At each corner of a laminator's lid, this part sits on top of a hydraulic cylinder's rod and guides it along a steel column over a stroke of 200 mm at 20 mm/s, day and night and without lubrication. From the rod's axis, the column's face lies 50 away, with an unmachined rolled flange 140 wide and 12 thick; the rod ends in an M24 thread, and the lid's lift beam lies just below and must stay free to slide, though a lid that jams on its way down would be pressed by this part with up to 21.6 kN. At one corner of each lid, two inductive sensors of 18, set in the flange 40 beside its middle with a range of 8 on all metals, must see the part at either end of the stroke, and 1,440 are needed a year.

Sliding dry on steel calls for a different metal, so the shoe is CuAl10 bronze, milled from flat bar. Thread and jaws are cut in one set-up, which keeps them true to each other.

Two jaws reach 16 past the column's face and so cover the whole edge of the 12 mm flange. They leave 3 of play on each side and at the face, because the flange is as rolled. Reliefs of 14 in the inner corners keep the flange's square edges free when the shoe touches face and edge together.

The M24 thread runs through the full 25 of thickness. A jammed lid loads it with 21,600 / (π x 22 x 25 / 2) = 25 MPa in shear. The same 25 gives the 18 mm sensors a full target. The shoe is 190 wide, which leaves jaws 22 thick, and its back corners are chamfered by 20.

The model, in CadQuery:

```python
"""Guide shoe. A cylinder's rod screws into it up to its neck, at the origin, and leaves the lift beam free; its jaws run on the column's flange."""

import cadquery as cq

BODY_W = 3650
SKIN_X = BODY_W / 2
FRAME_X = SKIN_X - 50  # outer face of sills and columns
COLUMN = 140
BED_X = FRAME_X - COLUMN
BED_BEAM_W = 100
LIFT_X = BED_X - BED_BEAM_W / 2
ROD_THREAD = 24
SHOE_T, SHOE_W, SHOE_BACK, SHOE_JAW, SHOE_CORNER, SHOE_RELIEF, GUIDE_PLAY = 25, 190, 30, 16, 20, 14, 3
LEAD_IN = 1

face, tip, side, gap = BED_X - LIFT_X - GUIDE_PLAY, BED_X - LIFT_X + SHOE_JAW, SHOE_W / 2, COLUMN + 2 * GUIDE_PLAY

flange = (
    cq.Workplane("XY")
    .moveTo(face, 0)
    .rect(COLUMN, gap, centered=(False, True))
    .extrude(SHOE_T)
    .pushPoints([(face, -gap / 2), (face, gap / 2)])
    .circle(SHOE_RELIEF / 2)
    .extrude(SHOE_T)
)

# A thread at its major diameter, with a lead-in at the bottom.
shoe = (
    cq.Workplane("XY")
    .polyline([(-SHOE_BACK, -side), (tip, -side), (tip, side), (-SHOE_BACK, side)])
    .close()
    .extrude(SHOE_T)
    .edges("|Z and <X")
    .chamfer(SHOE_CORNER)
    .faces("<Z")
    .workplane(origin=(0, 0, 0))
    .hole(ROD_THREAD)
    .faces("<Z")
    .edges("%CIRCLE")
    .chamfer(LEAD_IN)
    .cut(flange)
)

result = shoe
```
